Each of the two balance springs on a lamp's upper arm hooks over a cross screw at either end. Design the piece that sits on the screw and carries the hook.

Measure from the flat seat beside the arm on which it stands. The M4 screw is square to that seat, and the spring's centreline runs 4.5 mm out from it. The spring is 8.5 mm outside, of 0.9 mm wire, with hooks as wide as the coil. It pulls with up to 30 N and swings round the screw as the arm moves; it must not walk off the end or rub on the arm.

At two of the four places a pivot's clamping force of 93 N also passes through the piece to the seat. It is visible, indoors. The lamp uses four, so 80,000 a year.

At 80,000 a year a small round piece with a flange is a cold heading job: C10C steel, tumbled and nickel plated.

The barrel is 6 mm in diameter, so a hook 6.7 mm inside swings freely on it. It is 9 mm long, which leaves the 8.5 mm coil 0.25 mm clear of the seat and of the flange. The flange is 15 mm across, more than twice the hook's opening, so the hook can't slip over it.

At 1.1 mm thick the flange holds 194 mm³ of metal, or 6.9 mm of 6 mm wire, little more than one diameter to upset. Its edges, and the corner where it meets the barrel, are rounded by 0.4 mm.

The bore is 4.2 mm for the M4 screw. That leaves a 0.9 mm wall, on which the 93 N clamp makes 93 / 14.4 = 6.5 MPa.

The model, in CadQuery:

```python
"""Spool."""

import cadquery as cq

PIVOT_D = 4.2  # M4 pivots
SPOOL_D, SPOOL_L, SPOOL_FLANGE, SPOOL_FLANGE_T = 6, 9, 15, 1.1

spool = (
    cq.Workplane("XY")
    .circle(SPOOL_D / 2)
    .extrude(SPOOL_L)
    .faces(">Z")
    .workplane()
    .circle(SPOOL_FLANGE / 2)
    .extrude(SPOOL_FLANGE_T)
    .edges("%CIRCLE and (not <Z)")
    .fillet(0.4)
    .faces(">Z")
    .workplane()
    .hole(PIVOT_D)
)

result = spool
```
